- Leads a measuring signal out through the foot of a cast epoxy post insulator, to a lamp that shows live cables.
- Datum: the insulator's foot face. The tap's axis stands 22 mm from the insulator's own.
- Inside the resin, two 1 mm tinned copper leads arrive square to the tap: an arrester's 22 mm deep and a capacitor's 28.5 mm deep. Both are connected before casting.
- The earthed foot insert, 18 mm across, stands on the insulator's axis. The arrester, 6 mm long and 8 across, lies between it and the tap.
- The foot stands on an earthed rail, 3 mm thick, with a 16 mm hole round the tap.
- Outside, an M4 x 8 screw with a 0.5 mm lock washer holds a 0.8 mm ring terminal.
- Under 0.1 mA in service; the arrester limits the voltage to 90 V.
- 5,400 a year.

The current is tiny, so solder, thread and room set the sizes. Brass solders well and turns quickly, which counts at 5,400 a year.

A plain 8 mm pin leaves 9 mm to the foot insert, enough for the 6 mm arrester and its leads, and 4 mm of air to the rail's hole all round. It stands 4 mm out of the foot, 1 mm past the rail, so the ring terminal clamps on the pin and not on the earthed steel.

The pin is 35 mm long in all. Two 1.1 mm cross holes take the leads, which are soldered in before casting. The M4 thread is 9 mm deep, and the screw uses 6.7. The drilling stops at 11 mm, well short of the first cross hole at 26, so neither solder nor resin can run into the thread. A knurl keeps the pin from turning in the resin when the screw is tightened.

The part in OpenSCAD (millimetres):

```openscad
// Tap insert. Leads the capacitor's foot out of the insulator.
// z = 0 is its outer end, 4 mm outside the insulator's foot face, and z runs into the resin; LEAD_Z counts from the foot face.

$fn = 96;

PITCH = 0.7;  // M4
LEAD_HOLE = 1.1;
LEAD_Z = [22, 28.5];
TAP_D = 8;
TAP_THREAD = 9;
TAP_DRILLED = 11;
TAP_PROUD = 4;
TAP_TOP = 31;
eps = 0.01;


// From the face at z = 0 upward.
module blind_thread(d, thread, drilled) {
    translate([0, 0, -eps])
        cylinder(d = d, h = thread + eps);
    translate([0, 0, -eps])
        cylinder(d = d - PITCH, h = drilled + eps);
}


difference() {
    cylinder(d = TAP_D, h = TAP_PROUD + TAP_TOP);  // knurled

    for (z = LEAD_Z)
        translate([0, 0, TAP_PROUD + z])
            rotate([90, 0, 0])
                cylinder(d = LEAD_HOLE, h = 2 * TAP_D, center = true);

    blind_thread(4, TAP_THREAD, TAP_DRILLED);
}
```
